A laser head hangs from a robot's tool flange on this piece. The flange is ISO 9409-1-50-4-M6: a 31.5 mm recess 6 mm deep, four M6 threads on a 50 mm circle and a 6 mm dowel on the same circle, standing out 5 mm. At the other end the head's M12 stud enters 16 mm. The head weighs 2 kg with its hoses, has its centre 130 mm beyond that end, and sees up to 3 g. A fibre plug, 25 mm thick, runs alongside with its axis 32 mm from the stem's. Its upper end lies 59 mm back from the stem's head end, and to release it the plug is drawn back a further 33 mm, where the fibre still needs about 10 mm to bend away. Powder and splash water are about. The volume is 1,000 a year.

The fibre plug sets the length. Drawn back, its end stands 59 + 33 = 92 mm from the stem's far end. With 10 mm for the stem's own flange and 12 mm for the fibre to bend, the stem is 114 mm long.

The plug also limits the girth, since its side comes within 19.5 mm of the axis. A 36 mm boss stiffens the root up to 34 mm, and a short cone leads to a 24 mm shaft. The head pulls with about 60 N at 3 g. At the foot of the thin part that makes 12 N·m, or 9 MPa, so 6061 aluminium is ample and saves payload.

All of it is round, so it is turned from bar, with a 5 mm spigot that stays clear of the recess's floor. Four holes and a blind dowel hole are then drilled on the mill. The M12 thread is 20 mm deep. Anodising resists powder and water.

The model, in FreeCAD:

```python
"""Head stem, drawn upside down: z = 0 is the face that lies on the tool flange, and z points to the head, whose end is at z = 114."""

import math

import FreeCAD as App
import Part
from FreeCAD import Vector

LEAD_IN = 0.5  # chamfer on bores, spigots and shaft ends
PLAY = 0.04  # taken off every spigot that slides into an H7 bore
DRILL_POINT = 140
PITCH = {3: 0.5, 4: 0.7, 5: 0.8, 6: 1, 8: 1.25, 10: 1.5, 12: 1.75, 16: 2}
CLEAR = {3: 3.4, 4: 4.5, 5: 5.5, 6: 6.6, 8: 9, 10: 11, 12: 13.5, 16: 18}


def polar(radius, angle):
    return radius * math.cos(math.radians(angle)), radius * math.sin(math.radians(angle))


def circle_of(pcd, count):
    return tuple(polar(pcd / 2, 180 / count + 360 * k / count) for k in range(count))


FLANGE_D = 63
FLANGE_RECESS = 31.5
FLANGE_RECESS_L = 6
FLANGE_PCD = 50
STEM_T, STEM_BOSS, STEM_D, STEM_L = 10, (36, 34), 24, 114


def turned(profile):
    """A body of revolution about z, from (radius, z) corners."""
    points = [Vector(r, 0, z) for r, z in profile]
    face = Part.Face(Part.makePolygon(points + points[:1]))
    return face.revolve(Vector(0, 0, 0), Vector(0, 0, 1), 360)


def broken(profile, size=LEAD_IN):
    """An anticlockwise (radius, z) profile with a chamfer on each square outside corner."""
    out = []
    for a, b, c in zip([profile[-1], *profile], profile, [*profile[1:], profile[0]]):
        come = Vector(b[0] - a[0], b[1] - a[1], 0).normalize()
        go = Vector(c[0] - b[0], c[1] - b[1], 0).normalize()
        square = b[0] > 0 and come.cross(go).z > 0.999
        out += [(b[0] - come.x * size, b[1] - come.y * size), (b[0] + go.x * size, b[1] + go.y * size)] if square else [b]
    return out


def blind_hole(d, depth, core, drilled):
    """A tapped or reamed hole down from the origin, with the rest of its core drill below."""
    tip = drilled + core / math.tan(math.radians(DRILL_POINT / 2))
    return turned([(0, 0), (d / 2, 0), (d / 2, -depth), (core, -depth), (core, -drilled), (0, -tip)])


def stem_profile():
    spigot, boss, z = (FLANGE_RECESS - PLAY) / 2, STEM_BOSS[0] / 2, 1 - FLANGE_RECESS_L
    return broken([(0, z), (spigot, z), (spigot, 0), (FLANGE_D / 2, 0), (FLANGE_D / 2, STEM_T), (boss, STEM_T), (boss, STEM_BOSS[1]), (STEM_D / 2, STEM_BOSS[1] + 6), (STEM_D / 2, STEM_L), (0, STEM_L)])


STEM_HOLES = [Part.makeCylinder(CLEAR[6] / 2, STEM_T, Vector(x, y, 0)) for x, y in circle_of(FLANGE_PCD, 4)]

# reamed from the flange face upwards
STEM_DOWEL = blind_hole(6, 6, 6 / 2 - 0.1, 6 + 1.5)
STEM_DOWEL.Placement = App.Placement(Vector(FLANGE_PCD / 2, 0, 0), App.Rotation(Vector(1, 0, 0), 180))

STEM_THREAD = blind_hole(12, 20, round((12 - PITCH[12]) * 10) / 20, 20 + 3 * PITCH[12])
STEM_THREAD.translate(Vector(0, 0, STEM_L))

stem = turned(stem_profile())
for tool in [*STEM_HOLES, STEM_DOWEL, STEM_THREAD]:
    stem = stem.cut(tool)

result = stem.removeSplitter()
Part.show(result)
```
